Last gear in a hand hoist: two pinions drive it, and it turns the chain sheave. Positions run outward from the face of the sheave's ball bearing.

- Sheave shaft: 34.8 mm outside, ten round flutes of 6 mm on an 18 mm radius, ending at 24.4 mm. A groove for a 1.5 mm retaining ring starts at 20.4 mm.
- The bearing's inner ring is 43.6 mm across. The outer ring stands still and must not be touched.
- Pinions: 9 teeth, module 1.75, 25 degrees, shift 0.45, on opposite sides, 40 mm from the axis. Teeth from 0.6 to 27.9 mm.
- Reduction: about 3.9.
- Two larger wheels sweep across this gear's outer face at 27.9 mm.
- Torque: 408 N m, 510 on test. Slow, greased.

Nine teeth and a reduction of 3.9 give 35 teeth. Unshifted, the pair would stand 38.5 mm apart, so a shift of 0.475 here, with the pinion's 0.45, opens it to 40 mm. Each mesh carries half the torque, 204 N m at 30.6 mm, or 6.7 kN. For that I want width and a hard surface: teeth 26 mm wide in 20MnCr5, hobbed and case-hardened.

The gear is 27 mm thick over all, which leaves 0.9 mm to the wheels that pass its face. The retaining ring has no room outside, so it sits in a 47 mm recess, 6.6 mm deep. Between recess and tooth roots, 5.8 mm of rim remains.

On the bearing side a 42 mm boss stands 1 mm proud and touches only the inner ring. The bore is broached to the shaft's ten flutes with 0.08 mm of play.

CAD program (CadQuery, mm):

```python
"""Load gear."""

from math import acos, cos, degrees, pi, radians, sin, tan
import cadquery as cq

SHEAVE_SHOULDER = 16.1
BALL_BEARING = (35, 62, 14)
ABUTMENT_D = 42
BEARING_END = SHEAVE_SHOULDER + BALL_BEARING[2]
CIRCLIP_AT = 50.5
LOAD_GEAR = (1.75, 35, 0.475, 66.3, 25)
SPLINE_D, FLUTES, FLUTE_D, FLUTE_AT = 34.8, 10, 6, 18
BACKLASH = 0.22
LOAD_GEAR_W = 27


def radial(radius, angle):
    return radius * cos(radians(angle)), radius * sin(radians(angle))


def teeth(plane, module, count, shift, tip_d, angle, backlash=0):
    """Outline of an involute gear with a tooth on +X."""
    pressure = radians(angle)
    base, root = module * count / 2 * cos(pressure), module * (count / 2 - 1.25 + shift)
    half = (pi / 2 + 2 * shift * tan(pressure) - backlash / module) / count + tan(pressure) - pressure
    radii = [root + (tip_d / 2 - root) * (k / 4) ** 2 for k in range(5)]
    flank = [(r, degrees(half - tan(acos(base / r)) + acos(base / r))) for r in radii]
    foot, pitch = flank[0][1], 360 / count
    outline = plane.moveTo(*radial(root, -foot))
    for k in range(count):
        at = k * pitch
        rising = [radial(r, at - a) for r, a in flank]
        falling = [radial(r, at + a) for r, a in reversed(flank)]
        outline = (
            outline.spline(rising[1:], includeCurrent=True)
            .threePointArc(radial(tip_d / 2, at), falling[0])
            .spline(falling[1:], includeCurrent=True)
            .threePointArc(radial(root, at + pitch / 2), radial(root, at + pitch - foot))
        )
    return outline.wire()


def spline(length, play=0):
    flutes = (
        cq.Workplane("XY")
        .polarArray(FLUTE_AT, 0, 360, FLUTES)
        .circle(FLUTE_D / 2 - play)
        .extrude(length)
    )
    return cq.Workplane("XY").circle(SPLINE_D / 2 + play).extrude(length).cut(flutes)


GEAR_RECESS_D = 47
SPLINE_PLAY = 0.08

toothed_rim = teeth(cq.Workplane("XY", origin=(0, 0, 1)), *LOAD_GEAR, BACKLASH).extrude(LOAD_GEAR_W - 1)
recess = (
    cq.Workplane("XY", origin=(0, 0, CIRCLIP_AT - BEARING_END))
    .circle(GEAR_RECESS_D / 2)
    .extrude(LOAD_GEAR_W)
)

gear = (
    cq.Workplane("XY")
    .circle(ABUTMENT_D / 2)
    .extrude(1)  # bears on the inner ring only
    .union(toothed_rim)
    .cut(spline(LOAD_GEAR_W, SPLINE_PLAY))
    .cut(recess)
)

result = gear
```
